A lift cylinder pushes on one of the scissor frames through a pair of plates, one on each side of the cylinder's eye. Design the plate; 800 a year.

Coordinates are from the frame's centre pin, u along the arm and v above it. The cylinder's 45 mm pin sits at u = -1,178, v = 135. A cross tube of 139.7 mm diameter passes through the plate at u = -1,430, v = 0. A second tube of the same diameter is welded square to its outer face at u = -880, v = 0. The pin is held by a retaining bar with an M10 bolt, 60 mm from the pin toward the centre pin, at the same v.

At the relief pressure of 230 bar the 125 mm cylinder pushes with 282 kN, half on each plate. Its direction swings as the lift rises, always with a part upward, away from the tubes.

Each plate takes 141 kN at the pin and hands it to two tubes. The outline is a belt round those three points, so the metal runs straight from the load to its supports.

In 19.05 mm S355 the pin bears with 141,000 / (45 × 19.05) = 164 MPa. The 55 mm radius round the pin leaves 32.5 mm of metal beside the hole, and along the two lines where it could tear out the shear is 114 MPa, well below yield.

The radius is 95 mm at the through tube, which leaves 25 mm round its 140 mm hole. It is 90 mm at the butted tube, for a weld all round.

The plate is laser-cut, with the pin hole left undersize. After welding, both plates are reamed in line, because weld shrinkage would otherwise tilt the pin. The hole for the retaining bolt is tapped M10.

The model, in CadQuery:

```python
"""Head plate."""

from math import acos, atan2, cos, degrees, dist, radians, sin
import cadquery as cq

T19 = 19.05
W6 = 6.35
CROSS = (139.7, W6)
LOOSE = 0.3
PIN = 45
KEEPER = 60
HEAD_STUB = -880
HEAD_TUBE = -1430
RAMS = {"lower": ((1, 1197, -282), (3, -1178, 135), 145, 125, 100)}  # base and rod pin (tier, u, v), barrel, bore, rod
RAM_KEEPERS = {"lower": (170, 0)}


def polar(radius, angle):
    return cq.Vector(radius * cos(radians(angle)), radius * sin(radians(angle)))


def belt(*circles):
    """The outline that runs anticlockwise round circles (x, y, r)."""
    spans = []
    for (*a, ra), (*b, rb) in zip(circles, circles[1:] + circles[:1]):
        out = degrees(atan2(b[1] - a[1], b[0] - a[0]) - acos((ra - rb) / dist(a, b)))
        spans.append((cq.Vector(*a) + polar(ra, out), cq.Vector(*b), rb, out))
    start = spans[0][0]
    outline = cq.Workplane("XY").moveTo(start.x, start.y)
    for (_, centre, r, out), (c, _, _, next_out) in zip(spans, spans[1:] + spans[:1]):
        b = centre + polar(r, out)
        middle = centre + polar(r, out + (next_out - out) % 360 / 2)
        outline = outline.lineTo(b.x, b.y).threePointArc((middle.x, middle.y), (c.x, c.y))
    return outline.close()


pin = RAMS["lower"][1][1:]
keeper = cq.Vector(*pin) + polar(KEEPER, RAM_KEEPERS["lower"][1])

result = (
    belt((HEAD_TUBE, 0, 95), (HEAD_STUB, 0, 90), (*pin, 55))
    .moveTo(*pin).circle(PIN / 2)
    .moveTo(keeper.x, keeper.y).circle(10 / 2)
    .moveTo(HEAD_TUBE, 0).circle((CROSS[0] + LOOSE) / 2)
    .extrude(T19 / 2, both=True)
)
```
